Top housing of a tracked pool robot, 5,000 a year. Datum: floor, mid-width, midway between axles; y rearward, z up, mm.

- Chassis: screws from below at x ±154, y −80, 35, 152, z 210.
- Canister: lifts out between x ±123, y −150 to 78. Hold down the liner round it, top z 212.5.
- Sonar bar, 236 × 16 × 19: on z 145, y −226 to −210. Its M8 socket points rearward at x 80, z 155, and ends at y −199.
- Front cover: screws at (±133, −180, 199), (±109, −200, 184).
- Side covers: screws at x ±173, y −70, 15, z 211.
- Lid: hinge screws at x ±90, ±120, y 192, z 218; rests at (±135, −128, 233); hooks catch at x ±37, y −175, z 200. Its hinge fittings, 18 wide at x ±105, reach out through the rear wall below z 221 to carry rollers. Opened 90°, its hinge arms stop under an edge at y 173, z 246.55.
- Rear outlet: 86 across, centre z 181.
- Rear panel: fills the back up to z 189, x ±119 there with R36 corners, x ±140 at z 120.
- Brush: 109 across, x ±136, axis y −194, z 51.
- Tracks begin at x ±180.

One hand lifts the wet robot here with 200 N, pulling forward at y −207, z 154. Chlorinated water, full sun.

The housing carries the robot, lies in the sun and has many seats, so I mould it in ASA with 3 mm walls. It is drawn upward, with about one degree of draft on most walls.

The sonar's place becomes the carrying bar. A trough 23 mm high, with a 4 mm floor and a 3 mm rear wall, holds the sonar and takes the 200 N; I estimate 9 MPa. Behind it a recess some 26 mm deep is open below for the fingers. Its rear wall has a ledge 3 mm thick, with its underside at z 200 and windows under it for the latch's hooks.

The well's front wall and the front part of its sides reach down to z 212.5 and press on the liner. Six bosses meet the chassis at z 210. The front is cut away below z 141 over the brush. Ledges for the side covers end at x ±178, 2 mm short of the tracks. Small holes drain the recess and let trapped air out.

The model, in build123d:

```python
"""Upper body. The fascia is the front cover, the pods are the side covers."""

import functools
import math
from build123d import *

DRAFT, PIN_DRAFT = 1, 0.55  # degrees: the usual draft on walls, and that of the screws' core pins
WALL = 3  # of the housing
COVE = 1.5
PILOT = 3.1
CLEAR = 4.4
POST = 8
FLANK = tuple(((0, y, z), (70, y, z), *((x, y + drop * math.sin(math.radians(slope)), z - drop * math.cos(math.radians(slope))) for x, drop in (
    (edge - 16, 1), (edge - 2, 2), (edge + 7, 2 + fall / 5), (edge / 2 + 88, 2 + fall * 0.7), (172, 2 + fall)))) for y, z, slope, edge, fall in (
    (110, 252, 0, 140, 36), (40, 252, 0, 140, 36), (-20, 253, 2, 141, 38), (-80, 246, 10, 146, 38), (-130, 233, 18, 149, 36), (-170, 218, 28, 149, 30),
    (-201, 199, 42, 141, 21), (-223, 171, 60, 129, 14), (-234, 143, 80, 121, 9), (-235, 115, 88, 127, 4), (-238, 80, 88, 138, 3)))
BODY_PLAN = [(166, -260), (166, 204), (157, 212), (0, 219, 3000)]
BODY_FOOT, BODY_DRAFT = 97, 0.7  # its lowest edge, beside the brush
BODY_TOP, BODY_EAVE = 254, 226  # the rear block: its top, and where its facets start
BODY_RIDGE = [(0, 201), (128, 191), (142, 184), (160, 60), (128, -22)]
BODY_EAVES = [(0, 223), (168, 218), (176, 208), (169, 72), (140, -30)]
WELL = (-126.4, 126.4, -153.7, 172, 17.4)
LINER_TOP, LID_STOP_Z = 212.5, 246.55  # the well's walls hold the liner down; its rear wall stops the hinge brackets
WELL_HEM = [(-170, LINER_TOP), (60, LINER_TOP), (120, LID_STOP_Z), (190, LID_STOP_Z), (190, 270), (-170, 270)]
BAR_FOOT, BAR_FLOOR, BAR_TOP, BAR_BACK = 141, 145, 164, -207  # the carrying bar is a trough of the body, which the fascia covers; 200 N on it make 9 MPa
TROUGH, TROUGH_LIP = [(118.5, -260), (118.5, -216, 2), (92, BAR_BACK - WALL)], [(-260, BAR_FOOT), (-260, 146.5), (-226.6, 146.5), (-226.2, BAR_FOOT)]
GRIP_PLAN = [(90, -275), (90, -214, 30), (115.5, -150)]
CATCH_Y, CATCH_Z, HOOK_X = -174.6, 200, 37  # the ledge that the latch's hooks catch under
GRIP_SECTION = [(-156, 240), (-159, CATCH_Z + WALL, 3), (CATCH_Y, CATCH_Z + WALL), (-175.9, 182, 4), (-180.5, 174, 4), (-181.4, 130),
                (BAR_BACK + 0.6, 130), (BAR_BACK, BAR_TOP), (-280, BAR_TOP), (-280, 240)]  # the recess behind the bar is open below, for the fingers
ARCH = [(140, 60), (137, 112, 30), (119, BAR_FOOT)]  # the opening over the brush
SIDE_HEM = [(-212, 60), (-208, 135, 60), (-165, 186, 40), (-125, 186), (-110, 208), (150, 208), (150, 60)]
REAR_HEM = [(180, 60), (180, 208), (164, 208), (154, 182), (120, 172)]
DRAIN_HOLE = (-62, -178.5)
AIR_HOLE, BODY_VENTS = 5, [(50, 184), (138, 150), (156, 23)]  # let the air out from under the body's top and the pods
REAR_FACET = [(209.6, 260), (210.6, 234.6), (226, 227), (226, 260)]  # leaves a crescent over the rear eave
ARCH_LIP, ARCH_LIP_PROUD = [(170, -128), (159, -150, 40), (158, -260), (170, -260)], 1.2  # follows the front wheels
BODY_SCREWS, BODY_SEAT = [(154, -80, 225), (154, 35, 233), (154, 152, 242)], 210  # x, y and the hole's floor; from below, through the chassis's ears
LEDGE_TOP, POD_SCREWS = 211, [(173, -70, 225.5), (173, 15, 229.5)]  # x, y and the floor of the pod's own hole, which isn't used here
FASCIA_SCREWS = [(133, -180, 199), (109, -200, 184)]  # x, y and the boss's end
LID_RESTS, LID_REST_Z = [(135, -128)], 233
HINGE_X = 105
FITTING_SCREWS = [(-15, 192), (15, 192)]
FITTING_SEAT = 218
FITTING_TOP = 221
FITTING_NOTCH = [(12.2, 170), (9.4, FITTING_TOP + 0.4)]  # its sides lean 3 degrees, for the mould's shut-off
SONAR_SOCKET = (80, 155)
PANEL_OUTLINE = [(148, 30), (140, 120, 300), (119, 189, 36)]
OUTLET_Z, OUTLET_D = 181, 86
THREADS = {"supply": 12, "sonar": 8}
SUB, KEEP = Mode.SUBTRACT, Mode.INTERSECT
SIDEWAYS = Plane.YZ  # outlines in y and z, drawn out along x
ENDWAYS = Plane((0, 0, 0), (1, 0, 0), (0, -1, 0))  # outlines in x and z, drawn out toward the front


def lean(height, draft=DRAFT):
    return abs(height) * math.tan(math.radians(draft))


def both(half):
    """A whole outline from its half at x >= 0."""
    return [*half, *((-p[0], *p[1:]) for p in reversed(half) if p[0])]


def pairs(*spots):
    """Each spot and its twin on the other side."""
    return [(side * p[0], *p[1:]) for p in spots for side in (1, -1)]


def box(x0, x1, y0, y1, r=0):
    return [(x0, y0, r), (x1, y0, r), (x1, y1, r), (x0, y1, r)]


def notch(x, y, width, top):
    """The outline of a round-bottomed notch about (x, y), drafted, that opens at top."""
    r = width / 2
    return [(x - r, y - r, r - 0.1), (x + r, y - r, r - 0.1), (x + r + lean(top - y + r), top), (x - r - lean(top - y + r), top)]


def inset(points, by):
    """An outline (x, y) or (x, y, corner radius), moved inward."""
    turn = math.copysign(1, sum(a[0] * b[1] - a[1] * b[0] for a, b in zip(points, points[1:] + points[:1])))
    moved = []
    for a, p, b in zip(points[-1:] + points[:-1], points, points[1:] + points[:1]):
        u, v = Vector(p[0] - a[0], p[1] - a[1]).normalized(), Vector(b[0] - p[0], b[1] - p[1]).normalized()
        step, r = (u + v) * (turn * by / (1 + u.dot(v))), p[2] if len(p) > 2 else 0
        moved.append((p[0] - step.Y, p[1] + step.X, r and max(r - by * turn * math.copysign(1, u.cross(v).Z), 0.4)))
    return moved


def loop(points, z):
    """A closed wire round an outline, with its corners rounded; z is one height, or one for each corner."""
    spots = [Vector(p[0], p[1], h) for p, h in zip(points, z if isinstance(z, list) else [z] * len(points))]
    bends = []
    for a, p, b, given in zip(spots[-1:] + spots[:-1], spots, spots[1:] + spots[:1], points):
        if len(given) < 3 or not given[2]:
            bends.append((p, p, p))
            continue
        u, v = (a - p).normalized(), (b - p).normalized()
        reach, half = given[2] / math.tan(math.radians(Vector(u.X, u.Y).get_angle(Vector(v.X, v.Y))) / 2), math.radians(u.get_angle(v)) / 2
        bends.append((p + u * reach, p + (u + v).normalized() * (reach * (1 - math.sin(half)) / math.cos(half)), p + v * reach))
    edges = []
    for bend, following in zip(bends, bends[1:] + bends[:1]):
        if bend[0] is not bend[2]:
            edges.append(Edge.make_three_point_arc(*bend))
        if (following[0] - bend[2]).length > 1e-5:
            edges.append(Edge.make_line(bend[2], following[0]))
    return Wire(edges)


def stack(*levels, on=Plane.XY):
    """A solid ruled through outlines, each given as (outline, height)."""
    return Solid.make_loft([loop(*level) for level in levels], ruled=True).moved(on.location)


def prism(points, z0, z1, draft=DRAFT, on=Plane.XY):
    """An outline at z0, drawn out to z1 and narrowing by the draft (widening, if that is negative)."""
    if draft:
        return stack((points, z0), (inset(points, lean(z1 - z0, draft)), z1), on=on)
    with BuildPart() as straight:
        extrude(Face(loop(points, z0)), z1 - z0, dir=(0, 0, 1))
    return straight.solid().moved(on.location)


def turned(profile, at=(0, 0), on=Plane.XY):
    """A profile (radius, height), revolved."""
    with BuildPart() as round_part:
        revolve(Face(loop(profile, 0).moved(Plane.XZ.location)), Axis.Z)
    return round_part.solid().moved(on.location * Location(at[:2]))


def peg(d, z0, z1, at=(0, 0), draft=DRAFT, on=Plane.XY):
    """A round boss or core pin: d across at z0, narrowing toward z1."""
    return turned([(0, z0), (d / 2, z0), (d / 2 - lean(z1 - z0, draft), z1), (0, z1)], at, on)


def post(at, face, root, d=POST, on=Plane.XY):
    """A screw boss whose end lies at face."""
    return peg(d, face, root, at, -DRAFT, on)


def pilot(at, face, floor, d=PILOT, on=Plane.XY):
    """The cored hole for a thread-forming screw, with its lead-in."""
    way, r = math.copysign(1, floor - face), d / 2 + 0.05
    return turned([(0, face), (r + 0.5, face), (r, face + way * 0.5), (r - lean(floor - face, PIN_DRAFT), floor), (0, floor)], at, on)


def hole(at, z0, z1, d=CLEAR, on=Plane.XY):
    return peg(d, z0, z1, at, 0, on)


def corners(shape, inside=True):
    """The edges along which a shape's faces meet at a sharp angle: its inside corners, or its outside ones."""
    owners, found = {}, ShapeList()
    for face in shape.faces():
        for edge in face.edges():
            owners.setdefault(edge, []).append((face, edge))
    for (a, edge), (b, _) in (pair for pair in owners.values() if len(pair) == 2):
        turn = a.normal_at(edge @ 0.5).cross(b.normal_at(edge @ 0.5)).dot(edge % 0.5)
        if (-turn if inside else turn) > 0.7:
            found.append(edge)
    return found


def rounded(cutter, radius, where):
    """A cutter with those edges rounded whose middles pass the test where, so that it leaves no sharp inside corners there."""
    return cutter.fillet(radius, [edge for edge in corners(cutter, False) if where(edge.center())])


def blend(points, t):
    """The point at t (0 to 1) of the cubic B-spline that the points steer."""
    spans = len(points) - 3
    knots, k = [0, 0, 0, *range(spans + 1), spans, spans, spans], min(max(int(t * spans), 0), spans - 1)
    near = list(points[k:k + 4])
    for step in (1, 2, 3):
        for j in range(3, step - 1, -1):
            share = (t * spans - knots[k + j]) / (knots[k + j + 4 - step] - knots[k + j])
            near[j] = tuple(a + (b - a) * share for a, b in zip(near[j - 1], near[j]))
    return near[3]


@functools.cache
def under(net, depth=0, way=(0, 0, -120)):
    """All that lies under a sculpted surface, or depth below it. net: its rows from rear to front, each the half from the middle outward."""
    rows = [both(list(reversed(row))) for row in net]

    def spot(s, t):
        return Vector(blend([blend(row, t) for row in rows], s))

    def sunk(s, t):
        return spot(s, t) - (spot(s, t + 1e-3) - spot(s, t - 1e-3)).cross(spot(s + 1e-3, t) - spot(s - 1e-3, t)).normalized() * depth

    along, across = 2 * (len(rows) - 3), 2 * (len(rows[0]) - 3)
    sections = [Edge.make_spline([sunk(i / along, j / across) for j in range(across + 1)], parameters=list(range(across + 1))) for i in range(along + 1)]
    return Solid.extrude(Shell.make_loft([Wire([edge]) for edge in sections]).face(), way)


def sideways(section, half=200):
    return prism(section, -half, half, 0, SIDEWAYS)


def endways(outline, rear, front, draft=0):
    return prism(outline, -rear, -front, draft, ENDWAYS)


def twins(shape):
    return [shape, shape.mirror(Plane.YZ)]


def flank(depth):
    return under(FLANK, depth, (0, 100, -200))


@functools.cache
def body_form(depth=0):
    """The upper body's outside, or the room that lies depth inside it."""
    eaves, ridge = inset(both(BODY_EAVES), depth), inset(both(BODY_RIDGE), depth * 0.7)
    with BuildPart() as form:
        add(flank(depth))
        add(stack((inset(eaves, -3), 60), (eaves, BODY_EAVE - depth * 0.4), (ridge, BODY_TOP - depth)))
        add(sideways(inset(REAR_FACET, -depth)), mode=SUB)
        if not depth:
            add(twins(flank(-ARCH_LIP_PROUD) & prism(ARCH_LIP, 84, 230, 0.6)))
        add(prism(inset(both(BODY_PLAN), depth - lean(BODY_FOOT - 84, BODY_DRAFT)), 84, 280, BODY_DRAFT), mode=KEEP)
    return form.part


def grip_recess(grow=0):
    return sideways(inset(GRIP_SECTION, -grow)) & prism(inset(both(GRIP_PLAN), -grow), BAR_FOOT - 11, 250, -2)


def trough(grow=0, floor=BAR_FLOOR):
    return prism(inset(both(TROUGH), -grow), floor, 200, -DRAFT)


def trough_room():
    return rounded(trough(), COVE, lambda at: at.Z < BAR_FLOOR + 1 and at.Y > TROUGH[0][1] + 1)


def well(grow=0):
    return prism(inset(box(*WELL), -grow), 195, 275, -DRAFT)


def panel_outline(grow=0, front=100):
    return endways(inset(both(PANEL_OUTLINE), -grow), 235, front, -DRAFT)


@functools.cache
def make_upper_body():
    with BuildPart() as room:
        add(body_form(WALL))
        add(well(WALL) & sideways(WELL_HEM), mode=SUB)
        edges = corners(room.part, False).filter_by(lambda edge: edge.center().Z > LINER_TOP + WALL)
        fillet(edges.group_by(Axis.Z)[-1] + edges.filter_by(lambda edge: edge.center().Y < WELL[3] / 2 and abs(edge.center().X) < WELL[1] + 2 * WALL), COVE)
        add([grip_recess(WALL), trough(WALL, BAR_FOOT - 5)], mode=SUB)
        fillet([edge for edge in corners(room.part, False) if BAR_FOOT < edge.center().Z < CATCH_Z + WALL and edge.center().Y < WELL[2]], WALL / 3)
        add([post(at, BODY_SEAT, 260) for at in pairs(*BODY_SCREWS)], mode=SUB)
        add([post(at, FITTING_SEAT, 260) for at in on_hinges(FITTING_SCREWS)], mode=SUB)
    with BuildPart() as body:
        add(body_form())
        add(rounded(grip_recess(), COVE, lambda at: abs(at.X) > GRIP_PLAN[0][0] - 10 and BAR_FOOT < at.Z < LID_REST_Z and at.Y > BAR_BACK + WALL), mode=SUB)
        add([peg(10, LID_REST_Z, LID_REST_Z - 12, at, -DRAFT) for at in pairs(*LID_RESTS)])
        add(room.part, mode=SUB)
        add([well(), trough_room() - sideways(TROUGH_LIP)], mode=SUB)
        add(endways(notch(*SONAR_SOCKET, THREADS["sonar"] + 1, BAR_TOP + 1), BAR_BACK + 2, BAR_BACK - 5), mode=SUB)
        add(twins(prism(box(HOOK_X - 5, HOOK_X + 5, CATCH_Y - 2.2, CATCH_Y + 6), CATCH_Z, 170, -DRAFT)), mode=SUB)  # windows under the ledge
        add(sideways(box(-300, 300, 0, BODY_FOOT)), mode=SUB)
        add(endways(both(ARCH), -170, -280), mode=SUB)
        add(twins(prism(SIDE_HEM, 160, 180, 0, SIDEWAYS)), mode=SUB)
        add(endways(both(REAR_HEM), 240, 150), mode=SUB)
        add(panel_outline(1, 200), mode=SUB)
        add(hole((0, OUTLET_Z), -240, -190, OUTLET_D + 5, ENDWAYS), mode=SUB)
        add(twins(endways([(HINGE_X + x, z) for x, z in both(FITTING_NOTCH)], 240, 207.5)), mode=SUB)
        add(twins(prism([(162.5, -106), (178, -100), (178, 38), (162.5, 44)], SIDE_HEM[4][1], LEDGE_TOP)))  # ledges for the pods
        for x, y, z in pairs(*FASCIA_SCREWS):  # sunk seats for the fascia's bosses
            add(peg(14, z + 30, z - WALL, (x, y)) & body_form(WALL / 2))
            add([peg(9, z, z + 40, (x, y), -DRAFT), hole((x, y), z - 5, z + 1)], mode=SUB)
        add([pilot(at, BODY_SEAT, at[2]) for at in pairs(*BODY_SCREWS)], mode=SUB)
        add([pilot(at, FITTING_SEAT, BODY_TOP - 4.5) for at in on_hinges(FITTING_SCREWS)], mode=SUB)
        add([hole(at, 200, LEDGE_TOP + 1) for at in pairs(*POD_SCREWS)], mode=SUB)
        add([peg(5, LID_REST_Z - 12, LID_REST_Z - WALL, at) for at in pairs(*LID_RESTS)], mode=SUB)
        add([peg(7, 170, 186, DRAIN_HOLE, -DRAFT), *(peg(AIR_HOLE, 216, BODY_TOP + 1, at, -DRAFT) for at in pairs(*BODY_VENTS))], mode=SUB)
    return body.part


def on_hinges(spots):
    return [(side * HINGE_X + x, y) for side in (1, -1) for x, y in spots]


result = make_upper_body()
```
